Two legs of a toy robot close side by side to form a tank's hull. This piece is the inboard half of the left shin. It shuts the knee and ankle in and helps keep the legs together. x runs inboard from the shin's seam, y toward the foot and z to the front, from the knee axis.

- The knee link's drum ends at x = 7.2, with a 7.75 mm bore. A spring pushes it inboard with 15 N, rising to about 18 N at each click.
- Ankle axis at y = 50.5, z = 10.5: a foot 17 mm wide, bored 7.3 mm, with a rubber ring for a 7.1 mm shaft.
- The other shin meets this one on the plane x = 18.5. It has a slot 7.2 mm long, 2 mm high and 3.4 mm deep at y = 39, z = −9, tilted 5°. Each leg swings open about a hip axis through x = 0, y = −53, z = −9, square to the slot's length, where a rubber ring gives friction. The legs must stay closed in play and part when a child pulls them.
- The shin's outboard half meets this one at x = 0. Its four screw bosses, 4.8 mm across, reach x = 1 at (y, z) = (0, 0), (20.6, 2.5), (26, −10) and (32.5, 9.5). They take 2.3 × 8 mm screws with 4.4 mm heads.
- The accent, a trim piece, lies across the seam on the shin's front at y = 43 to 51. A key in the shell holds it at y = 38 to 42, z = 15 to 17.
- Make 50,000 a year.

The knee's spring tries to push this shell open, so the closing force belongs on the knee's axis. I put one of four screws there, in a tube that also runs in the link's bore. A 10.4 mm thrust face at x = 7.25 takes the drum. Two ribs, 3 mm above and below the axis, carry the thrust back toward the other screws.

The shell is ABS, moulded along x with 1.6 mm walls. All four screw heads sit in wells on this side, which the other leg hides. A 7.1 mm stub enters the foot at the ankle.

The side wall stands at x = 14.3, and only a pad of 11 × 6 mm comes out to meet the other shin. From it a tab 5 mm long reaches 3 mm into the slot. At its root it is 2.04 mm thick, so the slot grips it lightly. It is shorter than the slot because it swings out on an arc.

The part in build123d (millimetres):

```python
"""Shin inner left. x counts from the seam; the knee axis, the brief's datum, stands at y = 53, z = 36 here."""

import math
from functools import cache
from build123d import *

WALL = 1.6
DRAFT, FINE_DRAFT, SHUT_DRAFT = 1, 0.5, 3  # walls; ribs and bosses; openings where steel shuts on steel
EDGE_R, SOFT_EDGE_R = 0.7, 1.3  # blends on the edges that a child holds
PLAY, LEAD_IN = 0.2, 0.4  # in a running fit; chamfer on a pivot's end
RING_SHAFT = 7.1
CRUSH = 0.02  # on each side of a tongue or tab that its seat grips
CLEAR_D = 2.6
BOSS_D = 4.8
WELL_D = 4.8
TUBE_D = 7.4
SEAT, SEAT_FLOOR = 2.5, 1.5  # a screw's head above the seam, and the floor under it
LEG_X = 18.5
PITCH = 5
KNEE = (53, 36)
ANKLE = (103.5, 46.5)
RIB_T = 1.3
DRUM_HALF = 7.2
HUB_THRUST_D = 10.4
SHIN_INNER_HALF = 14.3
SHIN_FRONT = 66.7
SHIN = [(66, 47.7), (75.8, 49.8), (77.4, 53.6), (104, 58.4), (109.8, 44), (110, 35), (104.6, 26), (106, 5.5), (84, 5.5), (70, 20), (66, 28)]
SHIN_FACETS = [((10, 77, 52.6), (10, 105, 57.4), (15, 100, 43.5))]
HOOD_LINE = [(68.2, 47.8), (68.8, 47.9), (68.8, 50), (68.2, 50)]
BAY_HALF, HOOD_HALF, CHEEK_HALF = 11, 7.6, 18.7
CHEEK = [(36.4, 22), (60, 22), (69, 24), (69, 45), (40, 46.8), (35.2, 41)]
CHEEK_BROW = ((13.5, 33.3, 46.5), (13.5, 38.8, 48.1), (18.7, 36, 42.8))
CHEEK_FACETS = [CHEEK_BROW, ((13.5, 42, 46.5), (13.5, 62, 45.2), (18.7, 58, 43)), ((11.5, 35.2, 38), (11.5, 36.3, 24), (18.7, 37, 36)), ((18.7, 60, 43), (18.7, 64, 32), (13, 68, 43))]
KNOB = [(30.4, 42.2), (30.6, 47.6), (33.4, 50), (37, 50), (42, 45.6), (42, 40), (35.4, 37.8)]
KNOB_FACETS = [CHEEK_BROW, ((12.6, 30.4, 43), (13.5, 33.3, 46.5), (18.7, 35, 41))]
CHEEK_ROOM = [(36.4, 22), (66.4, 22), (66.4, 45.1), (39.4, 46.8), (35.2, 41)]
KNEE_BAY = [(26, 54), (45, 54), (45, 42), (SHIN_FRONT, 42), (SHIN_FRONT, 29.4), (70.7, 24.8), (71.1, 17), (26, 17)]
KNEE_BULKHEAD = [(60, 54), (SHIN_FRONT + WALL, 54), (SHIN_FRONT + WALL, 29.8), (72.1, 25.3), (72.6, 14), (60, 14)]
HOOD_BAY = [(40, 54), (SHIN_FRONT, 54), (SHIN_FRONT, 40), (40, 40)]
TAB_WINDOW, TAB_WINDOW_HALF = [(65, 34.45), (70, 34.45), (70, 45), (65, 45)], 2.5
CALF_BAY, CALF_BAY_HALF = [(79, 13), (90, 32), (104, 41.5), (113, 41.5), (113, 2), (79, 2)], 12.4
ANKLE_BAY, ANKLE_BAY_HALF = [(101, 39), (101, 56), (104, 56.65), (113, 56.65), (113, 39)], 8.9
ANKLE_BOSS_D = 11
ANKLE_STUB_END = 2.5
ANKLE_CORE_D = 3.8
ANKLE_CORE_END = 11.6
CHEEK_RIB_Z, CHEEK_RIB_END = (-3, 3), 80  # ribs above and below the knee's axis carry the spring's thrust back to the screws
SHIN_SCREWS = [(85.5, 45.5), (73.6, 38.5), (79, 26)]
ACCENT_TAPER = ((2.8, 96), (4.9, 104))
ACCENT_KEY = [(90.8, 51.1), (94.8, 51.7), (94.8, 53.3), (90.8, 52.6)]
ACCENT_HALF = 6
ACCENT_NOTCH = [(95.8, 54.6), (95.8, 60), (107, 60), (107, 54.6)]
TIE_AT, TIE_PAD, TIE_TAB, TIE_SLOT_L = (92, 27), (11, 6), (5, 2, 3), 7.2  # a tab on the left shin sticks in the right one, and keeps the legs closed
FOOT_HALF = 8.5
SIDE = Plane.YZ
FAR = 400


def outline(corners, inset=0.0):
    """A face through corners (u, v) or (u, v, radius), drawn in by inset."""
    if sum(a[0] * b[1] - b[0] * a[1] for a, b in zip(corners, [*corners[1:], corners[0]])) < 0:
        corners = corners[::-1]
    points, turns = [Vector(*c[:2]) for c in corners], []
    for k, point in enumerate(points):
        u, v = (point - points[k - 1]).normalized(), (points[(k + 1) % len(points)] - point).normalized()
        point += Vector(-u.Y - v.Y, u.X + v.X) * (inset / (1 + u.dot(v)))
        angle = math.atan2(u.cross(v).Z, u.dot(v))
        radius = corners[k][2] - math.copysign(1, angle) * inset if len(corners[k]) > 2 else 0
        if radius < 0.4:
            turns.append([point])
        else:
            run, sag = radius * math.tan(abs(angle) / 2), radius / math.cos(angle / 2) - radius
            turns.append([point - u * run, point + (v - u).normalized() * sag, point + v * run])
    edges = []
    for turn, following in zip(turns, [*turns[1:], turns[0]]):
        if len(turn) == 3:
            edges.append(Edge.make_three_point_arc(*turn))
        if (following[0] - turn[-1]).length > 1e-6:
            edges.append(Edge.make_line(turn[-1], following[0]))
    return Face(Wire(edges))


def rectangle(u0, v0, u1, v1):
    return [(u0, v0), (u1, v0), (u1, v1), (u0, v1)]


def polar(centre, radius, angle):
    return (centre[0] + radius * math.cos(math.radians(angle)), centre[1] + radius * math.sin(math.radians(angle)))


def turned(corners, angle, to=(0, 0)):
    """An outline turned about its origin, and moved."""
    return [(*polar(polar(to, c[0], angle), c[1], angle + 90), *c[2:]) for c in corners]


def pulled(sketch, start, end, plane=SIDE, draft=DRAFT, inset=0.0):
    """An outline extruded between two heights over a plane; it narrows by the draft, or widens if that is negative."""
    face = sketch if isinstance(sketch, Face) else outline(sketch, inset)
    base, way = plane.offset(start), plane.z_dir * math.copysign(1, end - start)
    solid = Solid.extrude(base * face, way * abs(end - start))
    flanks = [f for f in solid.faces() if abs(f.normal_at().dot(way)) < 0.5]
    return solid.draft(flanks, Plane(base.origin, z_dir=way), draft) if draft else solid


def post(at, diameter, start, end, plane=SIDE, draft=FINE_DRAFT):
    """A round boss or hole of that diameter at its start."""
    base = Plane(plane.from_local_coords((*at, start)), x_dir=plane.x_dir, z_dir=plane.z_dir * math.copysign(1, end - start))
    length = abs(end - start)
    if not draft:
        return Solid.make_cylinder(diameter / 2, length, base)
    return Solid.make_cone(diameter / 2, diameter / 2 - length * math.tan(math.radians(draft)), length, base)


def trunnion(at, diameter, start, end, plane=SIDE, draft=0):
    """A post with a lead-in chamfer on its end."""
    solid = post(at, diameter, start, end, plane, draft)
    return solid.chamfer(LEAD_IN, None, [solid.edges().filter_by(GeomType.CIRCLE).sort_by_distance(plane.from_local_coords((*at, end)))[0]])


def beyond(plane):
    """All that lies on the positive side of a plane."""
    return Solid.make_box(2 * FAR, 2 * FAR, FAR, Plane(plane.from_local_coords((-FAR, -FAR, 0)), x_dir=plane.x_dir, z_dir=plane.z_dir))


def faceted(block, wall=0.0, plane=SIDE, start=0.0, draft=DRAFT):
    """A drafted extrusion with facets, each cut through three points; with a wall, the room inside it."""
    corners, height, facets = block
    solid = pulled(corners, start, height - wall, plane, draft, wall)
    for p, q, r in facets:
        normal = (Vector(q) - Vector(p)).cross(Vector(r) - Vector(p)).normalized()
        normal *= math.copysign(1, normal.dot(plane.z_dir))
        solid = solid.cut(beyond(Plane(Vector(p) - normal * wall, z_dir=normal)))
    return solid


def blended(block, radius=EDGE_R, plane=SIDE):
    """A faceted block with all its outer edges rounded."""
    solid = faceted(block, radius, plane, -1).solid().offset_3d(None, radius)
    return solid.cut(beyond(Plane(plane.origin, z_dir=-plane.z_dir)))


def joined(solids):
    solids = [s for shape in solids for s in shape.solids()]
    return Compound(solids[0].fuse(*solids[1:]).solids() if len(solids) > 1 else solids)


def shell(skins, rooms, inside=(), plane=SIDE):
    """A half shell: the skins less the rooms, in which bosses and ribs are left standing."""
    air = joined(rooms)
    if inside:
        air = Compound(air.cut(*inside).solids())
    proud = [s for feature in inside if plane.to_local_coords(feature).bounding_box().min.Z < -0.01 for s in feature.cut(beyond(plane)).solids()]
    return joined([joined(skins).cut(air), *proud])


def tubes(spots, top, plane=SIDE):
    return [post(at, TUBE_D, 0, top, plane, -FINE_DRAFT) for at in spots]


def wells(spots, top, seat=SEAT, plane=SIDE):
    """Wells for the screws' heads."""
    return [post(at, WELL_D, seat, top, plane, -FINE_DRAFT) for at in spots]


def passages(spots, seat=SEAT, plane=SIDE):
    """The recess for each boss's tip, and the clearance hole above it."""
    return [hole for at in spots for hole in (post(at, BOSS_D + 0.25, 0, seat - SEAT_FLOOR, plane), post(at, CLEAR_D, seat - SEAT_FLOOR, seat, plane, 0))]


def accent_taper(play):
    (x0, y0), (x1, y1) = ACCENT_TAPER
    return [((x0 + play, y0, 50), (x0 + play, y0, 60), (x1 + play, y1, 60))]


def shin_openings():
    """Bays for the knee and its stop, for the foot, and for the accent."""
    bays = [(KNEE_BAY, BAY_HALF), (HOOD_BAY, HOOD_HALF), (CALF_BAY, CALF_BAY_HALF), (ANKLE_BAY, ANKLE_BAY_HALF)]
    return [pulled(bay, 0, half, draft=SHUT_DRAFT) for bay, half in bays] + [pulled(TAB_WINDOW, 0, TAB_WINDOW_HALF), faceted((ACCENT_NOTCH, ACCENT_HALF, accent_taper(0.1)))]


def shin_half(half_width, skins, rooms, inside):
    block = (SHIN, half_width, SHIN_FACETS)
    ankle = [post(ANKLE, ANKLE_BOSS_D, FOOT_HALF + PLAY, half_width, draft=-FINE_DRAFT), trunnion(ANKLE, RING_SHAFT, FOOT_HALF + PLAY, ANKLE_STUB_END, draft=FINE_DRAFT)]
    key = pulled(ACCENT_KEY, 0, half_width, draft=-FINE_DRAFT)
    with BuildPart() as half:
        add(shell([blended(block, SOFT_EDGE_R).cut(pulled(HOOD_LINE, 0, half_width, draft=-DRAFT)), *skins], [faceted(block, WALL).cut(pulled(KNEE_BULKHEAD, 0, CHEEK_HALF, draft=-DRAFT)), *rooms, *shin_openings()], [*ankle, key, *inside]))
        add(post(ANKLE, ANKLE_CORE_D, ANKLE_STUB_END, ANKLE_CORE_END), mode=Mode.SUBTRACT)
    return half.part


def tie(length, height):
    """A rectangle on the shin's inner face, square to the hips' spread."""
    return turned(rectangle(-length / 2, -height / 2, length / 2, height / 2), PITCH, TIE_AT)


@cache
def shin_inner():
    """The knee's own screw closes the shell against the ratchet's spring. The pads of both shins meet when the legs are closed."""
    skins = [blended((CHEEK, SHIN_INNER_HALF - 0.1, CHEEK_FACETS[:1])), blended((KNOB, SHIN_INNER_HALF - 0.2, KNOB_FACETS)), pulled(tie(*TIE_PAD), SHIN_INNER_HALF - 1, LEG_X - CRUSH)]
    thrust = post(KNEE, HUB_THRUST_D, DRUM_HALF + 0.05, SHIN_INNER_HALF, draft=-FINE_DRAFT)
    ribs = [pulled(rectangle(KNEE[0], KNEE[1] + z - RIB_T / 2, CHEEK_RIB_END, KNEE[1] + z + RIB_T / 2), HOOD_HALF, SHIN_INNER_HALF, draft=-FINE_DRAFT) for z in CHEEK_RIB_Z]
    screws = [*SHIN_SCREWS, KNEE]
    with BuildPart() as half:
        add(shin_half(SHIN_INNER_HALF, skins, [faceted((CHEEK_ROOM, SHIN_INNER_HALF - 0.1, CHEEK_FACETS[:1]), WALL)], [thrust, *ribs, *tubes(screws, SHIN_INNER_HALF)]))
        add(wells(screws, SHIN_INNER_HALF) + passages(screws), mode=Mode.SUBTRACT)
    return half.part


@cache
def make_shin_inner_left():
    length, thickness, reach = TIE_TAB
    tab = pulled(tie(length, thickness + 2 * CRUSH), LEG_X - 0.5, LEG_X + reach, draft=FINE_DRAFT)
    with BuildPart() as half:
        add([shin_inner(), tab.chamfer(LEAD_IN, None, tab.faces().sort_by(Axis.X)[-1].edges())])
        add(pulled(tie(TIE_SLOT_L, thickness), CALF_BAY_HALF, LEG_X - 2), mode=Mode.SUBTRACT)
    return half.part


result = make_shin_inner_left()
```
